To tension a belt in a robot's wrist, an M4 screw pushes the motor's sliding plate. The screw needs a fixed nut, which is this piece.

- It stands on a flat bed with two M3 threads 13 mm apart, in a line square to the push.
- The screw's axis runs midway between them, 8 mm above the bed.
- It pushes with about 170 N.
- The plate's upright tab is nominally 7 mm from the line of the threads, and can come as near as 5 mm.
- The screw is turned again at every belt change, for years.
- The space is dry and closed.
- Each robot has two; 800 a year.

A plain block will do: 8 × 20 × 12 mm, milled from C45 bar and zinc-plated. Steel keeps the thread good through repeated adjusting.

The 8 mm in the push direction is set by the tab. Half of it is 4, so 1 mm is left when the tab is at its nearest. It also gives the M4 thread a length of twice its diameter.

Two 3.4 mm holes run down through the block, one on each side of the thread, with 2.8 mm of metal between. The push acts 8 mm up and tips the block about its edge, 4 mm from the screws: 170 × 8 / 4 = 340 N, or 170 N for each M3, which is little. At 12 mm high the block leaves 2 mm over the thread.

The model, in FreeCAD:

```python
"""Belt adjuster."""

import FreeCAD as App
import Part
from FreeCAD import Vector

CLEAR = {3: 3.4, 4: 4.5, 5: 5.5, 6: 6.6, 8: 9, 10: 11}
ADJUSTER, ADJUSTER_HOLES = (8, 20, 12), [(0, -6.5), (0, 6.5)]
ADJUSTER_THREAD_D, ADJUSTER_THREAD_Z = 4, 8

size = ADJUSTER
points = ADJUSTER_HOLES
screw = 3

block = Part.makeBox(*size, Vector(-size[0] / 2, -size[1] / 2, 0))
holes = [Part.makeCylinder(CLEAR[screw] / 2, size[2], Vector(u, v, 0)) for u, v in points]
port = Part.makeCylinder(ADJUSTER_THREAD_D / 2, size[0], Vector(-size[0] / 2, 0, ADJUSTER_THREAD_Z), Vector(1, 0, 0))

result = block.cut(holes + [port])
Part.show(result)
```
